Two of these join a row of three AAA cells to the circuit board of a pool toy. One meets a cell's pip, the other carries a coil spring of 5 mm inner diameter. Heights are from the cell well's floor.

- It stands in a slot 9.1 mm wide and 0.7 mm deep, whose lips cover 0.9 mm of each side. The slot's ramped top leaves 9 mm of height.
- Cell axis: on the slot's centre, at 5.15 mm.
- The ribs' front stands 2 mm from the end wall. A pip, 3.7 mm across and 1.2 mm long, must make contact; the flat end of a reversed cell must not.
- Board: a 1.7 mm hole on the centre, from −6.7 to −8.3 mm, to be soldered. The floor's opening is 2 × 1 mm.
- Current: up to 1.1 A. Damp air, and perhaps leaking cells.
- 200,000 a year.

One flat stamping can be plate, contact point and solder tab, with no bend. I use 0.5 mm brass strip, which solders well, and plate it with nickel against damp.

The plate is 8.3 mm high, so its top edge stays below the ramp and doesn't catch a cell going in. Low on each side a barb stands out 0.15 mm and bites into the slot's wall; above the barbs the plate is narrower and slides in freely.

A dimple on the cell's axis rises 0.9 mm. Its top is then 1.4 mm from the end wall, 0.6 mm behind the ribs' front: a 1.2 mm pip reaches it, a flat end doesn't. At the other terminal the same dimple, 4.2 mm across at its foot, centres the spring.

The tab is 1.4 mm wide and 9.5 mm long, so 1.2 mm of it stands out of the board for solder. At 1.1 A it carries 1.6 A/mm².

CAD program (FreeCAD, mm):

```python
"""Terminal contact."""

import math

import FreeCAD as App
import Part
from FreeCAD import Vector

CELL_Z = 72.05
WELL_Z = 66.9
CONTACT_T = 0.5
CONTACT_H = 8.3
CONTACT_W = 9.1
CONTACT_BARB = 0.15
TAB_W = 1.4
TAB_L = 9.5
DIMPLE_D, DIMPLE_H = 2.4, 0.9  # 0.6 behind the slots' lips: a cell's pip reaches it, its flat end doesn't


def outline(points):
    """A face through corners (u, v), or (u, v, radius) where they are round."""
    corners = [Vector(p[0], p[1], 0) for p in points]
    bends = []  # a sharp corner's point, or a round one's start, middle and end
    for i, p in enumerate(points):
        corner = corners[i]
        if len(p) == 2:
            bends.append((corner,))
            continue
        radius = p[2]
        back = (corners[i - 1] - corner).normalize()
        ahead = (corners[(i + 1) % len(corners)] - corner).normalize()
        half = back.getAngle(ahead) / 2
        setback = radius / math.tan(half)
        middle = corner + (back + ahead).normalize() * (radius / math.sin(half) - radius)
        bends.append((corner + back * setback, middle, corner + ahead * setback))
    edges = []
    for i, bend in enumerate(bends):
        edges.append(Part.LineSegment(bends[i - 1][-1], bend[0]).toShape())
        if len(bend) == 3:
            edges.append(Part.Arc(*bend).toShape())
    return Part.Face(Part.Wire(edges))


def contact_plan(width, tab):
    """A contact plate standing on its lower edge, with barbs, and a solder tab if it is a terminal."""
    w = width / 2
    side = [(w - 0.4, 0), (w + CONTACT_BARB, 1.2), (w + CONTACT_BARB, 1.8), (w - 0.2, 2.2), (w - 0.2, CONTACT_H, 1)]
    foot = [(-TAB_W / 2, 0), (-TAB_W / 2, -TAB_L, 0.4), (TAB_W / 2, -TAB_L, 0.4), (TAB_W / 2, 0)] if tab else []
    return side + [(-p[0], *p[1:]) for p in side[::-1]] + foot


TERMINAL_PLAN = contact_plan(CONTACT_W, True)
TERMINAL_DIMPLES = [(0, CELL_Z - WELL_Z)]
plan = TERMINAL_PLAN
dimples = TERMINAL_DIMPLES

part = outline(plan).extrude(Vector(0, 0, CONTACT_T))
for x, y in dimples:
    cone = Part.makeCone(DIMPLE_D / 2 + DIMPLE_H, DIMPLE_D / 2, DIMPLE_H, Vector(x, y, 0))
    part = part.fuse(cone.translated(Vector(0, 0, CONTACT_T))).cut(cone)

result = part.removeSplitter()
Part.show(result)
```
